At each end of a folded steel cover over a robot's electronics there is an opening to close, and the cover must also be pulled down onto its gasket there. The cover is a channel of 1.5 mm sheet, 136 mm wide and 100 mm high outside, and its end face is the datum. The deck has M4 threads 13 mm outside that face, 45 mm to each side of the centreline, and the gasket reaches 22 mm outside it. The place is wet and muddy, the cover comes off for service, and two per robot make 80 a year.

The piece has to be both a wall and a flange, so one fold does it: an L in the same 1.5 mm S235 as the cover, which makes welding the two easy. It is laser-cut, folded, tumbled, welded on and coated with the cover.

The upright is 136 mm wide and 100 mm high, so it lies over the channel's end face, all but the lowest 3 mm, and is welded along that edge. There the bend, with its outside radius of 3 mm, curves away from the channel. A weld along the edge alone would leave a gap at the foot of each side wall, 3 mm wide at the gasket, that lets water into the cover. The drawing therefore has both gaps filled with weld, and dressed flush with the foot's underside before coating, so that the gasket seals across them.

The foot reaches 22 mm out, level with the gasket's edge, and presses it over nearly its full width. Two 4.5 mm holes lie 13 mm from the face. An M4 head of 7 mm then starts 9.5 mm out, clear of the bend, which ends at 3 mm, and a straight key passes beside the wall. The screws stay outside the sealed space, so their holes can't let water into the cover.

CAD program (build123d, mm):

```python
"""Hood end."""

from build123d import *

THIN_T = 1.5
HOOD_X, HOOD_Y, HOOD_W, HOOD_H, HOOD_FOOT, HOOD_SCREW_Y = 110, 326, 136, 100, 22, 45
CLEAR = {3: 3.4, 4: 4.5, 5: 5.5, 6: 6.6, 8: 9, 10: 11, 12: 13.5}  # ISO 273 clearance holes
FAR = 2000
FRONT = Plane((0, 0, 0), x_dir=(1, 0, 0), z_dir=(0, -1, 0))  # sketch in x and z, extrude to the rear


def corners(size, at=(0, 0)):
    return [(at[0] + s * size[0] / 2, at[1] + t * size[1] / 2) for s in (1, -1) for t in (1, -1)]


def outline(points, plane=Plane.XY):
    """A closed outline; a third number rounds that corner."""
    turning = sum(a[0] * b[1] - a[1] * b[0] for a, b in zip(points, [*points[1:], points[0]]))
    with BuildSketch(plane) as sketch:
        Polygon(*[p[:2] for p in (points if turning > 0 else points[::-1])], align=None)
        for u, v, r in (p for p in points if len(p) == 3):
            fillet(sketch.vertices().sort_by_distance((u, v, 0))[0], r)
    return sketch.sketch


def folded(line, thickness, radius, plane):
    """The section of bent sheet along its middle line, with one inside radius."""
    line, sides = [Vector(*p) for p in line], ([], [])
    ways = [(b - a).normalized() for a, b in zip(line, line[1:])]
    for p, a, b in zip(line, [ways[0], *ways], [*ways, ways[-1]]):
        left, turn = Vector(-a.Y - b.Y, a.X + b.X) / (1 + a.dot(b)), a.cross(b).Z
        for side, sign in zip(sides, (1, -1)):
            q = p + left * (sign * thickness / 2)
            side.append((q.X, q.Y, radius + thickness * (sign * turn < 0)) if abs(turn) > 1e-6 else (q.X, q.Y))
    return outline(sides[0] + sides[1][::-1], plane)


def discs(spots, d, plane=Plane.XY):
    with BuildSketch(plane) as sketch:
        with Locations(*spots):
            Circle(d / 2)
    return sketch.sketch


def bore(spots, d, start=-FAR, end=FAR, plane=Plane.XY):
    extrude(discs(spots, d, plane.offset(start)), end - start, mode=Mode.SUBTRACT)


HOOD_SCREWS = corners((2 * HOOD_X + HOOD_FOOT + 4, 2 * HOOD_SCREW_Y), (0, HOOD_Y))

with BuildPart() as end:  # the gaps that its bend leaves at the feet of the cover's side walls are filled with weld, and dressed flush
    extrude(folded([(THIN_T / 2, HOOD_H), (THIN_T / 2, THIN_T / 2), (HOOD_FOOT, THIN_T / 2)], THIN_T, THIN_T, FRONT), HOOD_W / 2, both=True)
    bore([(HOOD_SCREWS[0][0] - HOOD_X, s * HOOD_SCREW_Y) for s in (1, -1)], CLEAR[4])

result = end.part
```
